The copper jaws of a 200 A meter socket relax when warm, so each needs a spring that presses its two contact leaves onto a 19 x 2.4 mm meter blade with about 90 N a side, and that also steers the blade's outer edge. The spring sits on the jaw's floor, 22 mm long and 16 mm wide between walls, held by a nut with a 7.6 mm square neck on the jaw's centre. Measured from that floor and centre, the leaves hang down to 13.5 mm above the floor with their outer faces 5.0 mm apart as formed, each is split at mid-length into two contacts, the jaw's top is 30.5 mm up, and the blade's outer edge runs 10.5 mm from the centre; 400,000 springs a year.

Two jobs, pressing and steering, come from one stamping of 0.91 mm C45 steel. It is formed soft, then hardened, because 90 N on a leg about 20 mm high and 20 mm wide gives 90 x 20 / 2.76 = 650 MPa in bending. Zinc plating follows, with a bake.

The legs rise between the jaw's walls and its leaves, leaning inward to touch the leaves about 21 mm above the floor. Each is 20 mm wide, so it presses both contacts of a split leaf. The legs are formed 2 degrees tighter than drawn, to give the preload. The force is still to be tested.

At one end a 10 mm wide strip turns up outside the jaw as the guide. It stands about 0.7 mm from the blade's edge. Its tip flares 3 mm outward to catch the blade.

A square hole on the nut's neck keeps the spring square in the jaw.

The model, in build123d:

```python
"""Jaw spring."""

from build123d import *

T = 1.52  # only folded()'s default thickness and inner bend radius; the spring has its own
PLAY = 0.2
EDGE_BREAK = 0.2  # only for sheets folded with brushed=True, which the spring is not
JAW_GAP = 2  # as formed; the spring closes an empty jaw to 1.5
JAW_T = 1.52
JAW_L = 22
JAW_H = 32
SPRING_T, SPRING_R, SPRING_L, SPRING_X, SPRING_H = 0.91, 1.4, 20, 7.6, 21
GUIDE_W, GUIDE_ROOT, GUIDE_KNEE, GUIDE_FLARE = 10, 13, 27, 3
GUIDE_Y = (JAW_L + SPRING_T) / 2 + PLAY
NECK_W = 7.6
NECK_R = 0.8


def both(half):
    """A symmetric run of points from its right half."""
    return [(-u, v) for u, v in reversed(half)] + half


SPRING_LINE = both([(SPRING_X, SPRING_T / 2), (JAW_GAP / 2 + JAW_T + SPRING_T / 2, SPRING_H)])
GUIDE_LINE = [(0, SPRING_T / 2), (GUIDE_ROOT, SPRING_T / 2), (GUIDE_Y, GUIDE_KNEE), (GUIDE_Y + GUIDE_FLARE, JAW_H)]


def folded(plane, line, start, end, t=T, r=T, brushed=False):
    """Sheet bent along a middle line in the plane, from start to end along the plane's normal."""
    with BuildPart() as sheet:
        with BuildSketch(plane.offset(start)):
            with BuildLine():
                FilletPolyline(*line, radius=r + t / 2)
            trace(line_width=t)
        extrude(amount=end - start, dir=plane.z_dir)
        if brushed:
            cuts = [sheet.faces().sort_by(Axis(plane.origin, plane.z_dir))[i] for i in (0, -1)]
            cuts += [sheet.faces().sort_by(lambda f: (f.center() - plane.from_local_coords((*line[i], (start + end) / 2))).length)[0] for i in (0, -1)]
            chamfer(ShapeList(cuts).edges().filter_by(lambda e: abs(e.length - t) > 0.01), EDGE_BREAK)
    return sheet.part


def neck_hole():
    with BuildSketch() as hole:
        RectangleRounded(NECK_W + PLAY, NECK_W + PLAY, NECK_R)
    return hole.sketch


with BuildPart() as spring:
    add(folded(Plane.XZ, SPRING_LINE, -SPRING_L / 2, SPRING_L / 2, SPRING_T, SPRING_R))  # presses the leaves together
    add(folded(Plane.YZ, GUIDE_LINE, -GUIDE_W / 2, GUIDE_W / 2, SPRING_T, SPRING_R))  # steers the blade's edge
    extrude(neck_hole(), amount=SPRING_T, mode=Mode.SUBTRACT)

result = spring.part
```
